Our cat robot carries a feather of up to 5 g above its head. I need the piece that holds it: something to tie the feather to, about 45 mm above the ball and leaning back, that the owner pulls out by hand at around 10 N.

It plugs into an upright socket in the upper shell, 12 mm behind the ball's middle. Heights are from the ball's centre. The bore is 2.5 mm, from 30.2 up to the ball's surface at 46. On the rear side a ledge stands 0.75 mm from the bore's axis, between 39.5 and 43.5, to stop turning. Two spring fingers carry 45° barbs at height 32, left and right, whose tips are 1.7 mm apart. Nothing may rise above 115. A cat will swat the feather; take 1 N sideways. It must bend rather than snap. 30,000 a year.

A thin stem that a cat bats all day should flex, so I mould it in nylon, PA6, as one 2.4 mm rod with an eye at the end. A 1 N swat at the eye, 47 mm above the socket's mouth, gives 47 N·mm. On a 2.4 mm round that is 35 MPa, and at most 51 MPa where a flat thins the foot to a section modulus of 0.92 mm³. Nylon bends under that rather than snaps.

The stem rises straight for 28.1 mm, then curves back through 45° on a 42 mm radius. The oblong eye is 7.5 × 11.3 mm inside, enough for a knot or a clip. Its top is 99 mm above the ball's centre.

At the foot, a flat 0.7 mm from the axis passes the ledge and stops the wand turning. The flat ends at height 43.5, where its shoulder sits on the ledge. A groove with 45° flanks takes the barbs, so they ride out when the owner pulls. The mould parts along the stem's centre line and opens square to the eye, which frees the eye, the stem and the flat. The groove does not come free that way: it runs round a stem that lies at 45° to the opening, and its flanks catch the steel by up to about 0.3 mm. So two small slides, one from the left and one from the right, form the groove.

The model, in OpenSCAD:

```openscad
// Wand, drawn with its eye flat in the xy plane and centred on the origin; the straight stem slants down from it at 45 degrees.
//
// Names that end in _Z are heights from the ball's centre, measured up the straight stem.

$fn = 96;
eps = 0.01;

PLAY = 0.1;
WAND_D = 2.4;
WAND_RISE = 28.1;
WAND_BEND_R = 42;
WAND_LEAN = 45;
RING_R = 5;
RING_STRAIGHT = 3.8;
WAND_FOOT_Z = 30.2;
WAND_FLAT = 0.7;
WAND_SEAT_Z = 43.5;
BARB_Z = 32;
BARB_X = 0.85;
FOOT_CHAMFER = 0.4;

module slab(w, l, z0, z1) {
    translate([-w / 2, -l / 2, min(z0, z1)])
        cube([w, l, abs(z1 - z0)]);
}

// Half of the straight stem's section, from the foot to the bend.
module stem_profile() {
    r = WAND_D / 2;
    top = WAND_FOOT_Z + WAND_RISE + eps;
    difference() {
        polygon([
            [0, WAND_FOOT_Z],
            [r - FOOT_CHAMFER, WAND_FOOT_Z],
            [r, WAND_FOOT_Z + FOOT_CHAMFER],
            [r, top],
            [0, top]
        ]);
        // the groove for the socket's barbs
        translate([BARB_X + 0.25, BARB_Z - PLAY])
            polygon([[0.3, -0.9], [0.3, 0.9], [-0.3, 0.3], [-0.3, -0.3]]);
    }
}

// The straight stem, upright, with the ball's centre at the origin.
module stem() {
    difference() {
        rotate_extrude() stem_profile();
        translate([0, WAND_FLAT + 0.5, 0])
            slab(2 * WAND_D, 1, WAND_FOOT_Z - 1, WAND_SEAT_Z);
    }
}

// The bend, around the x axis, from straight up towards -y.
module bend() {
    rotate([0, -90, 180])
        rotate_extrude(angle = WAND_LEAN, $fn = 360)
            translate([WAND_BEND_R, 0])
                circle(d = WAND_D, $fn = 96);
}

// The eye; the ring lies in the xy plane.
module ring() {
    r = WAND_D / 2 + 0.05;
    for (a = [0, 180])
        rotate([0, 0, a]) {
            translate([0, RING_STRAIGHT / 2, 0])
                rotate_extrude(angle = 180)
                    translate([RING_R, 0])
                        circle(r);
            translate([RING_R, 0, 0])
                rotate([90, 0, 0])
                    cylinder(r = r, h = RING_STRAIGHT + 2 * eps, center = true);
        }
}

union() {
    ring();
    translate([0, -RING_R - RING_STRAIGHT / 2, -WAND_BEND_R]) {
        bend();
        rotate([WAND_LEAN, 0, 0])
            translate([0, -WAND_RISE - WAND_FOOT_Z, WAND_BEND_R])
                rotate([-90, 0, 0])
                    translate([0, 0, 0])
                        stem();
    }
}
```
